A press tending arm takes its power, signals and air through a steel plate on the rear of its cast iron base, and this piece seals the joint between them against drawing oil and hose water to IP67. Measured from the centre of the base's opening, which is 200 × 92 mm with R 16 corners in an as-cast face, the plate is 256 × 140 mm with R 12 corners, and six M6 screws sit at (±116, ±58) and (0, ±58) mm. Each screw clamps through a steel spacer ring 10 mm across that holds the plate 3 mm off the casting; 300 sets are needed a year.

The gap is fixed at 3 mm, so the seal's own thickness sets how hard it presses. I take closed-cell chloroprene foam, 4.5 mm thick. Squeezed by a third, it follows an as-cast face, and its closed cells don't soak up oil and water.

The outline follows the plate and the window follows the opening. That leaves a land 24 mm wide above and below and 28 mm at the sides. The long sides' screws lie in the middle of the 24 mm land, with 7.2 mm of foam on either side of each hole.

The six holes are 9.6 mm, 0.4 mm less than the spacer rings. The foam grips the rings, so gasket and rings go on as one piece and no water creeps round them.

A flat shape with one window and six round holes is cut in one stroke on a steel-rule die.

The model, in FreeCAD:

```python
"""Connector gasket."""

import FreeCAD as App
import Part
from FreeCAD import Vector

GASKET = 4.5
GASKET_HOLE = 9.6
CONNECTOR_PLATE, CONNECTOR_OPENING = (256, 140, 12), (200, 92, 16)


def oblong(size, thickness):
    """A block on the XY plane, centred on the origin: width, height and corner radius."""
    width, height, radius = size
    block = Part.makeBox(width, height, thickness, Vector(-width / 2, -height / 2, 0))
    uprights = [e for e in block.Edges if e.BoundBox.XLength < 0.001 and e.BoundBox.YLength < 0.001]
    return block.makeFillet(radius, uprights)


def corners(x, y):
    return [(x, y), (-x, y), (-x, -y), (x, -y)]


CONNECTOR_SCREWS = [*corners(116, 58), (0, 58), (0, -58)]

screws = [Part.makeCylinder(GASKET_HOLE / 2, GASKET, Vector(x, y, 0)) for x, y in CONNECTOR_SCREWS]

result = oblong(CONNECTOR_PLATE, GASKET).cut([oblong(CONNECTOR_OPENING, GASKET), *screws])
Part.show(result)
```
